This gear sits on a servo motor and drives the first stage of a robot joint.

- Motor shaft: 22 mm diameter with a 6 mm key. Measured from the shaft's shoulder, the shaft runs on for 49 mm and the key lies from 5 to 47 mm.
- Mating wheel: 66 teeth, module 2.5, 20° pressure angle, 16 mm wide, from 20 to 36 mm above the shoulder. The centre distance is 110 mm.
- The bore of the housing round it is 64 mm.
- Peak torque is 15 N m in both directions, at about 800 rpm, in grease.
- It must not creep along the shaft, and must come off for a motor change.
- Required: 240 a year.

The centre distance settles the tooth count: 2 × 110 / 2.5 − 66 = 22. The tip diameter is then 60 mm, which leaves 2 mm to the housing.

Teeth 18 mm wide overlap the wheel by 1 mm at each end, so small errors in axial position cost no contact. A 38 mm hub carries them to the right height. It is smaller than the 48.75 mm root, so the hob can run out over it.

At the pitch radius 15 N m is 545 N, or roughly 41 MPa in the tooth root over the wheel's 16 mm width. Quenched and tempered 42CrMo4 carries that easily and needs no hardening after cutting.

The blank is turned, hobbed, then broached for the key. An M5 set screw through the hub, a quarter turn from the key, stops it creeping and releases it for service.

CAD program (build123d, mm):

```python
"""Large pinion."""

import math
from collections import namedtuple
from build123d import *

CUT = Mode.SUBTRACT


def polar(centre, radius, angle):
    return centre[0] + radius * math.cos(math.radians(angle)), centre[1] + radius * math.sin(math.radians(angle))


def half_section(corners):
    """The face that is revolved about z, from (radius, height) corners."""
    return Face(Wire.make_polygon([(r, 0, z) for r, z in corners]))


def block(x0, x1, y0, y1, z0, z1):
    return Solid.make_box(x1 - x0, y1 - y0, z1 - z0, Plane((x0, y0, z0)))


def cutter(corners):
    return Solid.revolve(half_section(corners), 360, Axis.Z)


def hole(d, depth, above=0):
    """A plain hole from z = 0 down."""
    return cutter([(0, above), (d / 2, above), (d / 2, -depth), (0, -depth)])


def cut_at(places, tool):
    """Cuts a hole at each place, in the piece that is being built."""
    with Locations(*places):
        add(tool, mode=CUT)


Reducer = namedtuple("Reducer", "name ratio od flange pcd screw body depth face out out_pcd out_screw out_count pin pin_r bore hub nose hub_pcd hub_screw grams")
LARGE = Reducer("cycloidal reducer, hollow unit 222, 53 to 1, 890 N m at 15 rpm, 1960 N m peak, bore 65", 53, 222, 22, 202, 10, 182, 30, 40, 150, 118, 12, 8, 10, 59, 65, 92, 10, 78, 5, 15000)
Motor = namedtuple("Motor", "name side length flange pilot lip pcd screw shaft reach key socket signal plug grams liner", defaults=[0])
BASE_MOTOR = Motor("AC servo motor 1.5 kW 7.2 N m 230 V 8 A, 130 flange, 24 V brake 14 N m, shaft seal, thermal protector, absolute encoder", 130, 168, 12, 110, 5, 145, 8, 22, 55, 6, 120, 152, 23, 7500)
KEYWAY = {6: 2.8, 5: 2.3}  # DIN 6885 depth in the hub


def keyway(m, start, length):
    return block(0, m.shaft / 2 + KEYWAY[m.key], -m.key / 2, m.key / 2, start, start + length)


Gearing = namedtuple("Gearing", "reducer motor module width ledge well floor back thread sleeve sleeve_bore seal seal_width pinion_hub shaft_room gauge")
BIG = Gearing(LARGE, BASE_MOTOR, 2.5, 16, 50, 134, 60, 74, 15, 60, 54, 75, 8, 38, 61, -1)
PINION_TEETH = 22
BACKLASH = 0.12
WHEEL_GAP = 2
SET_SCREW_Z = 5


def gear_outline(module, teeth):
    """Involute teeth of 20 degrees, one of them on +x."""
    pitch, tip, root = module * teeth / 2, module * (teeth / 2 + 1), module * (teeth / 2 - 1.25)
    base, step = pitch * math.cos(math.radians(20)), 360 / teeth
    involute = lambda r: math.degrees(math.sqrt(max(r * r / base ** 2 - 1, 0)) - math.acos(min(base / r, 1)))
    half = lambda r: step / 4 - math.degrees(BACKLASH / 2 / pitch) + involute(pitch) - involute(r)
    low, edges = root + 0.27 * module, []
    for k in range(teeth):
        at = lambda r, side, n=k: polar((0, 0), r, n * step + side * half(r))
        edges += [Edge.make_three_point_arc(at(low, -1), at(pitch, -1), at(tip, -1)), Edge.make_line(at(tip, -1), at(tip, 1)),
                  Edge.make_three_point_arc(at(tip, 1), at(pitch, 1), at(low, 1)),
                  Edge.make_three_point_arc(at(low, 1), polar((0, 0), root, (k + 0.5) * step), at(low, -1, k + 1))]
    return Face(Wire(edges))


def hub_length(g):
    """Of the pinion, whose teeth stand 1 past the wheel's on each side."""
    return g.back - g.reducer.depth - WHEEL_GAP - g.width - 1 - (g.motor.lip + 1)


def pinion_section(g):
    """The turned blank; z = 0 bears on the shoulder of the motor's shaft."""
    bore, hub, tip, low = g.motor.shaft / 2, g.pinion_hub / 2, g.module * (PINION_TEETH / 2 + 1), hub_length(g)
    top = low + g.width + 2
    return [(bore + 0.5, 0), (hub - 0.5, 0), (hub, 0.5), (hub, low), (tip, low), (tip, top), (bore, top), (bore, 0.5)]


def set_screw_place(m):
    return Pos(0, m.shaft / 2 + 6, SET_SCREW_Z) * Rot(-90, 0, 0)


g = BIG

with BuildPart() as gear:
    revolve(half_section(pinion_section(g)), Axis.Z)
    extrude(gear_outline(g.module, PINION_TEETH), 50, mode=Mode.INTERSECT)
    add(keyway(g.motor, 0, 50), mode=CUT)
    cut_at([set_screw_place(g.motor)], hole(5, 8, 4))

result = gear.part
```
